We need the lid over a micro servo's gears. It also carries the output shaft and fixes the servo to a panel. Heights are from the deck under it, 22.8 x 11.8 mm; x is from the deck's centre.

- Deck collars, 1.9 mm across, 0.9 high: (-10.2, -4.7) and (10.2, 4.7).
- Tapping screws, 1 mm, rising 4.6 mm: (±10.2, ±4.7).
- Output, x -5.5: 5 mm journal, briefly 60 N; 6 mm flange up to z 9.9; horn from z 11.4. Gears 10.05 mm across to z 2.8, then 9.75 mm to z 9.2.
- Gear pin, x 0.6: 1.2 mm, tip z 10.3, briefly 35 N at its end. Gears 9.9 mm across to z 4.9, then 3.9 mm to z 9.1.
- Motor pinion, x 6.3: 2.4 mm across, up to z 2.1.
- Panel: opening 23.5 x 12.7 mm, 2 mm screws 27.8 mm apart, 36 mm free length.
- Label, sunk flush in the lid's top: 6.3 mm along x, 10.3 mm across, 0.1 mm thick, centred at x 6.7.

Dry, greased, -10 to 50 °C. Yearly need: 500,000.

The lid is a bearing, a gear housing and a mounting flange in one, so it is injection moulded in PA6 and pulls straight off its core.

Only the tall gears need height. The lid is 6.7 mm high, with an 11.4 mm turret over the output and a lobe over the pin that rise to 10.9 mm, below the horn. Walls are mostly 0.7 to 0.8 mm, but only about 0.24 mm beside the collar sockets.

The roof holds the journal in a 5.03 mm bore: 60 / (5 × 0.75) = 16 MPa, for short peaks. A socket takes the pin's tip over 0.8 mm, at 35 / (1.2 × 0.8) = 36 MPa. This is the hardest-worked spot and needs a test. Both faces leave the parts below 0.15 mm of end play.

One collar socket is round and the other 0.3 mm longer, so the two don't fight over length. The ears are 2.1 mm thick and 32.4 mm over all, with 2.2 mm holes slotted to the ends. They are cored from below against sink marks.

CAD program (CadQuery, mm):

```python
"""Top cover. Origin on its underside, which seats on the deck."""

import math
import cadquery as cq

CASE_L = 23.0
CASE_W = 12.0
SEAM_Z, DECK_Z = 5.3, 16.0
WALL = 0.8
DRAFT = 0.5
SCREW_X = 10.2
SCREW_Y = 4.7
POST_R = 1.15  # only the default in room(); this lid's corner posts have COVER_POST_R
COLLAR_D = 1.9
COLLAR_H = 0.9
RUN_PLAY = 0.03
SEAT_PLAY = 0.02
GAP = 0.1
END_PLAY = 0.15  # of each stack of gears under the cover
BLEND = 0.2
EDGE_R = 0.1
OUTPUT_X = -5.5
PIN_CENTRES = 6.1
PIN_X = OUTPUT_X + PIN_CENTRES
PIN_D = 1.2
PIN_TOP_Z = 26.3
GEAR_ROOM_D = 10.35
COVER_H, TURRET_H = 6.7, 10.9
TURRET_D, LOBE_D, TURRET_EDGE, TURRET_BLEND = 11.4, 5.6, 0.3, 0.4
NOSE_L, NOSE_H = 1.2, 0.7
EAR_SPAN, EAR_T, EAR_R, EAR_BLEND, SLOT_R = 32.4, 2.1, 0.7, 0.3, 0.4
EAR_PITCH, EAR_HOLE, EAR_SLOT = 27.8, 2.2, 1.3  # 9 g servo bay: opening 23.5 x 12.7, two 2 mm screws
EAR_POCKET_L, EAR_POCKET_W, EAR_POCKET_H, EAR_POCKET_Y = 3.0, 2.8, 1.0, 3.6
TURRET_WALL, COVER_POST_R, PILOT_DEPTH, COLLAR_SLOT = 0.7, 1.45, 5.3, 0.3
SOCKET_D, SOCKET_ROOT_D = 2.2, 3.0
LABEL_T, LABEL_R = 0.1, 0.4
TOP_LABEL_L, TOP_LABEL_W, TOP_LABEL_X = 6.3, 10.3, 6.7
THIRD_TOP_Z = 25.1
FLANGE_Z = 25.3
FLANGE_T = 0.6
JOURNAL_D = 5.0
SCREW_PILOT = 0.8
SLOPE = math.tan(math.radians(DRAFT))
MIDDLE_H = DECK_Z - SEAM_Z
DECK_L, DECK_W = CASE_L - 2 * MIDDLE_H * SLOPE, CASE_W - 2 * MIDDLE_H * SLOPE
CORNERS = [(i * SCREW_X, j * SCREW_Y) for i in (-1, 1) for j in (-1, 1)]
COLLARS = [(-SCREW_X, -SCREW_Y), (SCREW_X, SCREW_Y)]


def rounded(length, width, radius):
    return cq.Sketch().rect(length, width).vertices().fillet(radius).reset()


def room(length, width, z, depth, post_r=POST_R):
    """The inside of a case piece, open at z: a drafted rectangle less the four corner posts."""
    profile = (
        cq.Sketch()
        .rect(length - 2 * WALL, width - 2 * WALL)
        .rarray(2 * (SCREW_X + post_r), 2 * (SCREW_Y + post_r), 2, 2)
        .rect(4 * post_r, 4 * post_r, mode="s")
        .reset()
        .vertices("not(<X or >X or <Y or >Y)")
        .fillet(post_r)
        .reset()
    )
    return (
        cq.Workplane(origin=(0, 0, z))
        .placeSketch(profile)
        .extrude(depth, taper=DRAFT)
        .faces(">Z" if depth > 0 else "<Z")
        .edges()
        .fillet(BLEND)
    )


ceiling, roof, socket = COVER_H - WALL, FLANGE_Z + FLANGE_T + END_PLAY - DECK_Z, THIRD_TOP_Z + END_PLAY - DECK_Z
towers = [(OUTPUT_X, TURRET_D / 2), (PIN_X, LOBE_D / 2)]

cover = cq.Workplane().placeSketch(rounded(DECK_L, DECK_W, EAR_R)).extrude(COVER_H, taper=DRAFT)
nose = (
    cq.Workplane("XZ", origin=(DECK_L / 2, 0, COVER_H))
    .polyline([(-NOSE_L, 0), (0, -NOSE_H), (0, 0)])
    .close()
    .extrude(DECK_W, both=True)
)
cover = cover.cut(nose).edges().filter(lambda edge: edge.BoundingBox().zmin > EAR_T).fillet(EDGE_R)

# Ears, blended into the end walls, with their slotted holes
ears = cq.Workplane().placeSketch(rounded(EAR_SPAN + 2 * EAR_R, DECK_W + 2 * EAR_R, EAR_R)).extrude(EAR_T)
cover = (
    cover.union(ears)
    .edges(
        cq.selectors.BoxSelector(
            (-DECK_L / 2, -DECK_W / 2, EAR_T - 0.1),
            (DECK_L / 2, DECK_W / 2, EAR_T + 0.1),
        )
    )
    .fillet(EAR_BLEND)
)
outline = cq.Workplane().placeSketch(rounded(EAR_SPAN, DECK_W, EAR_R)).extrude(COVER_H, taper=DRAFT)
cover = cover.intersect(outline)
slots = (
    cq.Workplane()
    .rarray(EAR_PITCH, 1, 2, 1)
    .circle(EAR_HOLE / 2)
    .extrude(EAR_T)
    .rarray(EAR_SPAN, 1, 2, 1)
    .rect(EAR_SPAN - EAR_PITCH, EAR_SLOT)
    .extrude(EAR_T)
    .rarray(EAR_SPAN + 2 * EAR_HOLE, 1, 2, 1)
    .rect(2 * EAR_HOLE, 2 * EAR_HOLE)
    .extrude(EAR_T)
    .edges("|Z")
    .filter(lambda edge: EAR_SLOT / 4 < abs(edge.Center().y) < EAR_HOLE / 2)
    .fillet(SLOT_R)
)
cover = cover.cut(slots)

# The ears are cored from below against sink marks
pockets = (
    cq.Workplane()
    .rarray(EAR_PITCH, 2 * EAR_POCKET_Y, 2, 2)
    .rect(EAR_POCKET_L, EAR_POCKET_W)
    .extrude(EAR_POCKET_H)
    .edges("|Z")
    .fillet(SLOT_R)
)
cover = cover.cut(pockets)

# Turret over the final gear, lobe over the pin
turret = cq.Sketch()
for x, r in towers:
    turret = turret.push([(x, 0)]).circle(r).reset()
turret = turret.clean().vertices(">Y or <Y").fillet(TURRET_BLEND).reset()
cover = (
    cover.union(cq.Workplane(origin=(0, 0, COVER_H)).placeSketch(turret).extrude(TURRET_H - COVER_H, taper=DRAFT))
    .faces(">Z")
    .edges()
    .fillet(TURRET_EDGE)
)

# Gear room
cover = cover.cut(room(DECK_L, DECK_W, 0, ceiling, COVER_POST_R))
for x, r in towers:
    cover = cover.cut(
        cq.Solid.makeCone(GEAR_ROOM_D / 2, GEAR_ROOM_D / 2 - ceiling * SLOPE, ceiling, cq.Vector(x, 0, 0))
    )
    cover = cover.cut(
        cq.Solid.makeCone(
            r - TURRET_WALL,
            r - TURRET_WALL - (roof - ceiling) * SLOPE,
            roof - ceiling,
            cq.Vector(x, 0, ceiling),
        )
    )

# Upper bearing of the output shaft
bearing = cq.Workplane(origin=(OUTPUT_X, 0, roof)).circle((JOURNAL_D + RUN_PLAY) / 2).extrude(TURRET_H - roof)
cover = cover.cut(bearing).cut(
    cq.Solid.makeCone(JOURNAL_D / 2 + EDGE_R, JOURNAL_D / 2, EDGE_R, cq.Vector(OUTPUT_X, 0, roof))
)

# Socket for the gear pin's upper end; its face keeps the third gear down
pin_end = cq.Vector(PIN_X, 0, socket)
pin_hole = (
    cq.Workplane(origin=(PIN_X, 0, socket))
    .circle((PIN_D + SEAT_PLAY) / 2)
    .extrude(PIN_TOP_Z + GAP - DECK_Z - socket)
)
cover = (
    cover.union(cq.Workplane(obj=cq.Solid.makeCone(SOCKET_D / 2, SOCKET_ROOT_D / 2, roof - socket, pin_end)))
    .cut(pin_hole)
    .cut(cq.Solid.makeCone(PIN_D / 2 + EDGE_R, PIN_D / 2, EDGE_R, pin_end))
)

# Pilot holes of the screws; a round and a long socket for the collars
cover = cover.cut(cq.Workplane().pushPoints(CORNERS).circle(SCREW_PILOT / 2).extrude(PILOT_DEPTH))
collars = (
    cq.Workplane()
    .pushPoints(COLLARS[:1])
    .circle((COLLAR_D + RUN_PLAY) / 2)
    .pushPoints(COLLARS[1:])
    .slot2D(COLLAR_SLOT + COLLAR_D + RUN_PLAY, COLLAR_D + RUN_PLAY)
    .extrude(COLLAR_H + GAP)
)
cover = cover.cut(collars)

# Recess for the label
label = (
    cq.Workplane(origin=(TOP_LABEL_X, 0, COVER_H))
    .rect(TOP_LABEL_L + 2 * GAP, TOP_LABEL_W + 2 * GAP)
    .extrude(-LABEL_T)
    .edges("|Z")
    .fillet(LABEL_R + GAP)
)
cover = cover.cut(label)

result = cover
```
